Needed: the last straight length of a survey drone's right wing, between a glued seam and the upswept tip. Six a year.

Positions are from the nose station on the boom's axis (x aft, y right, z up).

- Seams at y 440 and 580. Eppler 205, set at 1.3°, leading edge at z 21: x 289, chord 183 at the first; x 299, chord 160 at the second.
- A 6 mm carbon tube at x 329, z 24.5 runs through and carries the bending. Lift from here outward is 16 N at 4 g.
- An aileron fills the trailing edge up to y 560. Its hinge line runs from x 424 at y 440 to x 414.5 at y 560; its nose has a radius of about 4.8.
- The 3 mm hinge rod ends at y 577 and is held there.
- A servo bay, 48 x 66, opens downward, centred at x 365, y 446. Its frame is glued to the upper skin.
- Both seams must line up without a jig.
- Printers build 210 high.

Sixteen newtons spread over a shell on a carbon tube allow one bead of PLA, drawn 0.5 mm thick. The panel prints standing on its tip end, 140 mm high, where a 0.6 mm rib closes it but for an opening of 30 x 12 mm between the inner webs.

The seam at y 440 is the top of the print, where a flat rib would hang in the air. A lip 2 mm wide with a sloping back gives the glue its land instead. Each seam has two 2 mm holes for pins of filament, at 8 and 62% of the chord, far enough apart to fix the angle.

The trailing edge is cut 6 mm ahead of the hinge line, which leaves the aileron's nose about 1.2 mm. Behind that line the last 20 mm before the tip are solid and hold the rod's end.

The bay opening is 0.2 mm larger all round than the frame, and the inner webs stop at it.

CAD program (CadQuery, mm):

```python
"""Right outer wing panel."""

import math
import cadquery as cq

BOND, SEAM = 0.2, 0.1  # glue lines: in a seat, and between two flat ends
SLIDE = 0.3  # play of a tube in its bore
SKIN = 0.5  # wing and fin skins, webs and sleeves: one bead, laid 0.4 wide
WALL = 0.9  # two beads
RIB = 0.6  # ribs and frames at the seams: two layers
EDGE = 0.8  # trailing edges
FAR = 400  # reach of a cut that goes right through
PIN_L = 8
PIN_HOLE = 2
PIN_BOSS = 4.2
PIN_BOSS_L = 5
E205_UPPER = [(1, 1.6), (4, 3.5), (10, 5.55), (20, 7.45), (34, 8.2), (50, 7.15), (70, 4.5), (85, 2.3), (100, 0)]  # Eppler 205
E205_LOWER = [(1, -1.2), (4, -1.85), (10, -2.3), (20, -2.45), (34, -2.2), (50, -1.75), (70, -1.15), (85, -0.65), (100, 0)]
ROOT_Y, PANEL_Y, TIP_Y = 150, 310, 580
SPLIT_Y = 440  # the outer wing is longer than the printer is high, so it has a seam in line with the aileron's
LIP_W, WING_PINS = 2, (8, 62)  # a glue lip at that seam; pins there and at the tip's, in per cent of the chord
ROOT_X, TIP_X, ROOT_CHORD, TIP_CHORD, WING_Z = 269, 299, 230, 160, 21
WING_DROP = 2.2  # incidence: per cent of the chord
OUTER_SPAR = dict(d=6, length=430, x=329, z=24.5)
CHANNEL_X, CHANNEL_W, CHANNEL_Z = 365, 30, (17, 29)
AILERON_END_Y = 560
AILERON_HINGE_X = (435, 414.5)
AILERON_GAP = 6
AILERON_ROD_D = 3
AILERON_ROD_IN = 7
BAY_Y = 446
BAY_SIZE = (48, 66)
BAY_R = 2.5
BAY_Z = 15.8
COVER_T = 1.6
Y = cq.Vector(0, 1, 0)
ALL = (-FAR, 3 * FAR)


def curve(knots, values):
    """The natural cubic spline through the values, as a function."""
    steps = [b - a for a, b in zip(knots, knots[1:])]
    slopes = [(b - a) / h for a, b, h in zip(values, values[1:], steps)]
    rows = [(0, 0)]
    for k in range(1, len(steps)):
        pivot = 2 * (steps[k - 1] + steps[k]) - steps[k - 1] * rows[-1][0]
        rows.append((steps[k] / pivot, (6 * (slopes[k] - slopes[k - 1]) - steps[k - 1] * rows[-1][1]) / pivot))
    bends = [0]
    for factor, rest in reversed(rows):
        bends = [rest - factor * bends[0]] + bends

    def at(t):
        k = min(max(sum(knot <= t for knot in knots) - 1, 0), len(steps) - 1)
        b = (t - knots[k]) / steps[k]
        a = 1 - b
        return a * values[k] + b * values[k + 1] + ((a**3 - a) * bends[k] + (b**3 - b) * bends[k + 1]) * steps[k] ** 2 / 6

    return at


def profile(upper, lower, length):
    """Height of a round-nosed section at s, which runs from -1 (lower trailing edge) to 1 (upper); s squared is the share of the length."""
    knots = [-math.sqrt(x / length) for x, _ in reversed(lower)] + [0] + [math.sqrt(x / length) for x, _ in upper]
    return curve(knots, [z for _, z in reversed(lower)] + [0] + [z for _, z in upper])


def spread(first, last, count):
    return [first + (last - first) * k / (count - 1) for k in range(count)]


def between(t, knots, values):
    return values[0] + (values[1] - values[0]) * ((t - knots[0]) / (knots[1] - knots[0]))


def around(middle, width):
    return middle - width / 2, middle + width / 2


def inset(points, by):
    """A line of points moved to its right."""
    moved = []
    for k, (u, v) in enumerate(points):
        a, b = points[max(k - 1, 0)], points[min(k + 1, len(points) - 1)]
        length = math.dist(a, b)
        moved.append((u + by * (b[1] - a[1]) / length, v - by * (b[0] - a[0]) / length))
    return moved


def block(xs, ys, zs):
    """A box between these bounds."""
    middle = tuple(sum(ends) / 2 for ends in (xs, ys, zs))
    return cq.Workplane("XY", origin=middle).box(*(abs(b - a) for a, b in (xs, ys, zs)))


def peg(start, way, d, length):
    """A cylinder from a point along a direction."""
    return cq.Workplane(obj=cq.Solid.makeCylinder(d / 2, length, cq.Vector(start), way))


def loft(wires):
    return cq.Workplane(obj=cq.Solid.makeLoft(wires, True))


def pin_boss(point, way, run_out):
    """A boss for an alignment pin, which runs out into the skin."""
    ends = ((point + way * PIN_BOSS_L, PIN_BOSS), (run_out, 1))
    cone = loft([cq.Wire.makeCircle(d / 2, at, way) for at, d in ends])
    return peg(point - way * 2, way, PIN_BOSS, PIN_BOSS_L + 2).union(cone)


def pin_hole(point, way):
    return peg(point - way * (PIN_L / 2 + BOND), way, PIN_HOLE, PIN_L + 2 * BOND)


def spar_web(start, way, d, length):
    """A sleeve for a spar, on a web from skin to skin."""
    x, y, _ = start
    return peg(start, way, d + SLIDE + 2 * SKIN, length).union(block(around(x, WALL), (y, y + length), ALL))


E205 = profile(E205_UPPER, E205_LOWER, 100)
SOLID_NOSE, SOLID_TAIL = 1, 6  # a hollow section is solid so far from its leading and from its trailing edge


def wing_foil(s):
    return E205(s) - WING_DROP * s * s


def foil_point(chord, s, depth=0.0):
    """A point (x, z) of a section whose leading edge is at the origin, depth under its skin."""
    return inset([(chord * t * t, chord * wing_foil(t) / 100 + EDGE / 2 * t * abs(t)) for t in (s - 1e-4, s, s + 1e-4)], depth)[1]


def wing_at(y):
    """Leading edge and chord of the wing at y."""
    return tuple(between(y, (ROOT_Y, TIP_Y), ends) for ends in ((ROOT_X, TIP_X), (ROOT_CHORD, TIP_CHORD)))


def foil_wire(y, depth=0.0, nose=SOLID_NOSE, tail=SOLID_TAIL):
    """A section: its outline, or the room inside a skin of that depth."""
    x, chord = wing_at(y)
    plane = cq.Workplane("XZ", origin=(x, y, WING_Z))

    def run(first, last, count):
        return [foil_point(chord, s, depth) for s in spread(first, last, count)]

    if depth <= 0:
        return plane.spline(run(-1, 1, 29), parameters=list(range(29))).close().val()
    start, end = math.sqrt(nose / chord), math.sqrt(1 - tail / chord)
    lower, upper = run(-end, -start, 13), run(start, end, 13)
    return (
        plane.spline(lower, parameters=list(range(13)))
        .lineTo(*upper[0])
        .spline(upper[1:], parameters=list(range(13)), includeCurrent=True)
        .close()
        .val()
    )


def taper(ys, depth=0.0):
    """The wing between two stations, or the room in it."""
    return loft([foil_wire(y, depth) for y in ys])


def under_wing(y, share, depth):
    """The point so far under the wing's upper skin, at so many per cent of the chord."""
    x, chord = wing_at(y)
    u, v = foil_point(chord, math.sqrt(share / 100), depth)
    return cq.Vector(x + u, y, WING_Z + v)


def wing_pins(y):
    return [under_wing(y, share, PIN_BOSS / 2 + SEAM) for share in WING_PINS]


def hinge_point(x, y):
    """Half way between the skins."""
    nose_x, chord = wing_at(y)
    s = math.sqrt((x - nose_x) / chord)
    return cq.Vector(x, y, WING_Z + chord * (wing_foil(s) + wing_foil(-s)) / 200)


AILERON_HINGE = [hinge_point(x, y) for x, y in zip(AILERON_HINGE_X, (PANEL_Y, AILERON_END_Y))]
AILERON_AXIS = (AILERON_HINGE[1] - AILERON_HINGE[0]).normalized()


def on_hinge(hinge, y):
    return between(y, (hinge[0].y, hinge[1].y), hinge)


AILERON_ROD_AT = on_hinge(AILERON_HINGE, PANEL_Y - AILERON_ROD_IN)


def flap_cutout(hinge, gap, ys):
    """What lies behind a line so far ahead of the hinge."""
    front = [(on_hinge(hinge, y).x - gap, y) for y in ys[::-1]]
    back = [(hinge[0].x + FAR, y) for y in ys]
    return cq.Workplane("XY").polyline(front + back).close().extrude(FAR, both=True)


def wing_lip(y, way):
    """A land for the glue inside the skin, with a sloping back, which prints unsupported at the top of a panel."""
    land, foot = y + way * RIB, y + way * (RIB + 2 * LIP_W)
    stations = ((foot, SKIN / 2, SOLID_NOSE / 4), (land, LIP_W, 4 * SOLID_NOSE), (y - way, LIP_W, 4 * SOLID_NOSE))
    opening = loft([foil_wire(at, depth, nose, TIP_CHORD / 5) for at, depth, nose in stations])
    return block(ALL, (y - way, foot), ALL).cut(opening)


def make_right_outer_wing_panel():
    """A thin skin on spanwise webs, with a rib where it stands on the printer's bed."""
    foot, top = TIP_Y - SEAM / 2, SPLIT_Y + SEAM / 2
    span = (top - 1, foot + 1)
    seams = [(SPLIT_Y, 1), (TIP_Y, -1)]
    bay = [size + 2 * BOND for size in BAY_SIZE]

    structure = block(ALL, (foot - RIB, foot + 1), ALL).cut(block(around(CHANNEL_X, CHANNEL_W), span, CHANNEL_Z))
    structure = structure.union(spar_web((OUTER_SPAR["x"], span[0], OUTER_SPAR["z"]), Y, OUTER_SPAR["d"], span[1] - span[0]))
    for x in around(CHANNEL_X, CHANNEL_W + SKIN):
        structure = structure.union(block(around(x, SKIN), span, ALL))
    for y, inward in seams:
        for point, share in zip(wing_pins(y), WING_PINS):
            run_out = under_wing(y + inward * 3 * PIN_BOSS_L, share, -SKIN)
            structure = structure.union(pin_boss(point, Y * inward, run_out))
    structure = structure.union(wing_lip(top, 1))
    structure = structure.cut(block(around(CHANNEL_X, bay[0]), around(BAY_Y, bay[1]), ALL))

    room = (
        taper(span, SKIN)
        .cut(structure)
        .cut(flap_cutout(AILERON_HINGE, AILERON_GAP + SKIN, (PANEL_Y - 5, TIP_Y + 5)))
    )

    panel = (
        taper((top, foot))
        .cut(room)
        .cut(peg((OUTER_SPAR["x"], 0, OUTER_SPAR["z"]), Y, OUTER_SPAR["d"] + SLIDE, 2 * FAR))
        .cut(peg(AILERON_ROD_AT - AILERON_AXIS * BOND, AILERON_AXIS, AILERON_ROD_D + SLIDE, FAR))
    )
    for y, _ in seams:
        for point in wing_pins(y):
            panel = panel.cut(pin_hole(point, Y))
    panel = panel.cut(flap_cutout(AILERON_HINGE, AILERON_GAP, (PANEL_Y - 5, AILERON_END_Y)))
    bay_opening = (
        cq.Workplane("XY", origin=(CHANNEL_X, BAY_Y, BAY_Z + COVER_T + 1))
        .rect(*bay)
        .extrude(-FAR)
        .edges("|Z")
        .fillet(BAY_R)
    )
    return panel.cut(bay_opening)


result = make_right_outer_wing_panel()
```
